Behind the winding of a twelve-tooth motor, this part carries current from the end of one coil to the start of the next coil of its phase, three teeth away. Seen in a plane square to the shaft, with the origin on the shaft axis, the two wires stand at (71.2, -15.7) and (10, -54.1) mm. Both are enamelled copper, 2.5 mm thick bare and about 2.6 mm over the enamel, and run parallel to the shaft. The coils reach 11.3 mm behind the steel stack, and resin will later fill the space to 18 mm. Nine of these parts share one level, each turned 30° from the last, and must not touch. The current is 32.8 A continuous and 84 A at peak. With nine in each of 8,000 motors, 72,000 are needed a year.

The path crosses from the outer wire to the inner one, so a curved bar can spiral past its neighbours in a single layer. At 4.8 mm wide it leaves about 3 mm to the next bar, and 1.8 mm beside the eyes, which the resin fills.

Copper strip 1.2 mm thick gives 5.8 mm² of section, more than the wire's 4.9. Each end widens to a 6.9 mm eye round a 2.8 mm hole. The metal beside the hole is (6.9 - 2.8) x 1.2 = 4.9 mm², so the joint is no narrower than the wire. Hot crimping at the eyes burns through the enamel, and no wire has to be stripped first.

The link has to go over the tails with their enamel on. A hole of 2.5 mm, the size of the bare copper, would be about 0.1 mm too small for that; one of 2.8 mm leaves about 0.2 mm of play, which the crimp then closes. Round that hole a 6.6 mm eye would keep only (6.6 - 2.8) x 1.2 = 4.6 mm², less than the wire, hence the 6.9 mm.

The flat outline is stamped in one piece, which suits 72,000 a year. The links are then tumbled, because a burr in the eye would cut the enamel as the link is pushed over the tails.

CAD program (FreeCAD, mm):

```python
"""Coil link."""

import math

import FreeCAD as App
import Part
from FreeCAD import Vector

TEETH = 12
WIRE_D = 2.5
WIRE_PITCH = 2.85
FIRST_ROW_R = 54.1
FIRST_LAYER_V = 10
LAYERS = (range(0, 7), range(6, 1, -1), range(4, 7))  # rows of each layer in winding order: 14 turns
LINK_T = 1.2
LINK_W = 4.8
LINK_PAD_D = 6.9
LINK_HOLE_D = WIRE_D + 0.3  # goes over the enamelled tail, about 2.6; the crimp closes it


def polar(radius, angle):
    return radius * math.cos(math.radians(angle)), radius * math.sin(math.radians(angle))


def turned(point, angle):
    return polar(math.hypot(*point), math.degrees(math.atan2(point[1], point[0])) + angle)


def wire_place(row, layer, side):
    return FIRST_ROW_R + WIRE_PITCH * row, side * (FIRST_LAYER_V + WIRE_PITCH * layer)


COIL_START, COIL_FINISH = wire_place(0, 0, 1), wire_place(LAYERS[-1][-1], len(LAYERS) - 1, -1)
LINK_ENDS = [COIL_FINISH, turned(COIL_START, -3 * 360 / TEETH)]  # on to the next coil of the same phase


def link_bar(ends):
    """A curved copper bar with an eye for each coil tail that it joins."""
    first, last = Vector(*ends[0], 0), Vector(*ends[-1], 0)
    middle = (first / first.Length + last / last.Length).normalize() * ((first.Length + last.Length) / 2)
    spine = Part.Arc(first, middle, last).toShape().Curve
    center, radius = spine.Center, spine.Radius

    # The bar stops square at the eye centres; the pads round its ends
    outer = [center + (p - center) * ((radius + LINK_W / 2) / radius) for p in (first, middle, last)]
    inner = [center + (p - center) * ((radius - LINK_W / 2) / radius) for p in (last, middle, first)]
    outline = Part.Wire([
        Part.Arc(*outer).toShape(),
        Part.LineSegment(outer[-1], inner[0]).toShape(),
        Part.Arc(*inner).toShape(),
        Part.LineSegment(inner[-1], outer[0]).toShape(),
    ])
    bar = Part.Face(outline).extrude(Vector(0, 0, LINK_T))
    pads = [Part.makeCylinder(LINK_PAD_D / 2, LINK_T, Vector(*end, 0)) for end in ends]
    return bar.multiFuse(pads).removeSplitter()


ends = LINK_ENDS

link = link_bar(ends)
for end in ends:
    link = link.cut(Part.makeCylinder(LINK_HOLE_D / 2, LINK_T + 2, Vector(*end, -1)))

result = link
Part.show(result)
```
